This gear takes the drive from a worm and hands it to three planets, inside a greased gear case on a window robot. Heights are from the plane of the worm's axis.

- Worm: brass, one right-hand start, module 0.6, pitch diameter 7.2 mm, 16.2 mm from this gear's axis.
- Planets: nylon, 16 teeth, module 0.5, on a 7.5 mm radius, from z = 3.3 to 10.1.
- Fixed steel pin, 3 mm, right through.
- Case: 27.2 mm bore round the worm stage, a thrust face 7.4 mm across at z = -3.2, and the planets' carrier at z = 10.25.

It passes up to 0.23 N m at 190 rpm, and must hold that load at rest for as long as the robot hangs on the glass. 100,000 a year.

Both tooth counts come from the distances. For the worm, (2 x 16.2 - 7.2) / 0.6 = 42 teeth. For the planets, 2 x 7.5 / 0.5 - 16 = 14. One piece with both gears needs no joint to carry the torque.

I choose acetal: it runs well on brass, on steel and against nylon planets. The blank is injection moulded. The worm's lead angle is 4.8 degrees, and teeth at that angle wouldn't leave a plain mould, so they are hobbed in a smooth rim. The small gear's straight teeth are moulded.

The wheel is 6 mm wide. At 0.23 N m its teeth carry 0.23 / 0.0126 = 18 N. A recess from the thrust side leaves a 2.2 mm web and a rim about 1.8 mm thick under the teeth. In the blank, before hobbing, that rim is solid and (26.4 - 20.1) / 2 = 3.2 mm thick, so it shrinks more than the web. The teeth are therefore cut only when the blank has cooled and settled, and the first blanks are sawn through to look for voids in the rim.

The hub ends 0.2 mm from the thrust face. The bore is 3.1 mm there and opens towards the small gear with the draft; the three planets centre that end.

The model, in build123d:

```python
"""Worm wheel. Worm wheel and sun in one. Its teeth are right-hand helical, at the worm's lead angle of 4.8 degrees.

The worm's axis lies at z = -15 here, so each z is 15 less than the height in the brief.
"""

import math
from build123d import *

ADD = Mode.ADD
CUT = Mode.SUBTRACT
DRAFT, RIB_DRAFT = 1, 0.6
PIN_D = 3
SUN = 14
GEAR_MODULE = 0.5
WORM_WHEEL = 42
WORM_MODULE = 0.6
WORM_D = 7.2
PLANET_W = 6.8
PLANET_Z = -11.7
WORM_Z = -15
WORM_WHEEL_W = 6
LEAD_ANGLE = math.degrees(math.atan(WORM_MODULE / WORM_D))
WORM_PLAY = 0.02


def polar(r, angle):
    return r * math.cos(math.radians(angle)), r * math.sin(math.radians(angle))


def disc(d, *at):
    with BuildSketch() as s, Locations(*(at or [(0, 0)])):
        Circle(d / 2)
    return s.sketch


def poly(*points):
    turn = sum(a[0] * b[1] - a[1] * b[0] for a, b in zip(points, points[1:] + points[:1]))
    with BuildSketch() as s:
        Polygon(*(points if turn > 0 else points[::-1]), align=None)
    return s.sketch


def prism(outline, z0, z1, lean=DRAFT, mode=ADD, on=Plane.XY):
    """Extrudes the outline from z0 to z1; it narrows on the way by the draft angle."""
    root, solids = on.offset(z0), []
    for face in (root * outline).faces():
        solid = Solid.extrude(face, on.z_dir * (z1 - z0))
        sides = [f for f in solid.faces() if abs(f.normal_at().dot(on.z_dir)) < 0.5]
        solids.append(solid.draft(sides, root, lean if z1 > z0 else -lean) if lean else solid)
    add(solids, mode=mode)


def spun(profile, *at, mode=ADD, on=Plane.XY):
    """Revolves a profile of (r, z) points about Z, at each place."""
    solid = Solid.revolve(Plane.XZ * poly(*profile).face(), 360, Axis.Z)
    add([on * Pos(*p) * solid for p in at or [(0, 0)]], mode=mode)


def bore(d, z0, z1, *at, lead=0.3, lean=0, on=Plane.XY):
    """Holes from the mouth z0 to z1, with a lead-in; they narrow on the way by the draft angle."""
    step, taper = math.copysign(lead, z1 - z0), abs(z1 - z0) * math.tan(math.radians(lean))
    spun([(0, z0), (d / 2 + lead, z0), (d / 2, z0 + step), (d / 2 - taper, z1), (0, z1)], *at, mode=CUT, on=on)


def axle_hole(z0, z1):
    """A drafted bore that runs on a pin, closest at z1."""
    bore(PIN_D + 0.1 + 2 * abs(z1 - z0) * math.tan(math.radians(RIB_DRAFT)), z0, z1, lead=0.15, lean=RIB_DRAFT)


def gear(teeth, module, play=0.06, tip=1, root=1.25):
    """An involute outline, 20 degrees, with a tooth on +X; play comes off the tooth's thickness."""
    r, pressure = teeth * module / 2, math.radians(20)
    base, top, low = r * math.cos(pressure), r + tip * module, r - root * module
    inv = lambda a: math.tan(a) - a
    half = lambda q: math.degrees((math.pi * module / 2 - play) / (2 * r) + inv(pressure) - inv(math.acos(base / max(q, base))))
    flank, step = [max(base, low), r, top], 360 / teeth
    with BuildSketch() as s:
        with BuildLine():
            for a in (k * step for k in range(teeth)):
                for side in (-1, 1):
                    ThreePointArc(*[polar(q, a + side * half(q)) for q in flank])
                    if low < base:
                        Line(polar(low, a + side * half(low)), polar(base, a + side * half(base)))
                ThreePointArc(polar(top, a - half(top)), polar(top, a), polar(top, a + half(top)))
                ThreePointArc(polar(low, a + half(low)), polar(low, a + step / 2), polar(low, a + step - half(low)))
        make_face()
    return s.sketch


hobbed = True

low, high = WORM_Z - WORM_WHEEL_W / 2, WORM_Z + WORM_WHEEL_W / 2
twist = math.degrees(WORM_WHEEL_W * math.tan(math.radians(LEAD_ANGLE)) / (WORM_WHEEL * WORM_MODULE / 2))
with BuildPart() as p:
    teeth = Pos(0, 0, low) * Rot(0, 0, -twist / 2) * gear(WORM_WHEEL, WORM_MODULE, WORM_PLAY).face()
    if hobbed:
        add(Solid.extrude_linear_with_rotation(teeth, (0, 0, low), (0, 0, WORM_WHEEL_W), twist))
    else:
        prism(disc((WORM_WHEEL + 2) * WORM_MODULE), low, high, RIB_DRAFT)
    prism(disc((WORM_WHEEL - 2.5) * WORM_MODULE - 3.6) - disc(PIN_D + 4.4), low, high - 2.2, mode=CUT)
    prism(gear(SUN, GEAR_MODULE), high, PLANET_Z + PLANET_W, 0)
    axle_hole(PLANET_Z + PLANET_W, low)

result = p.part
```
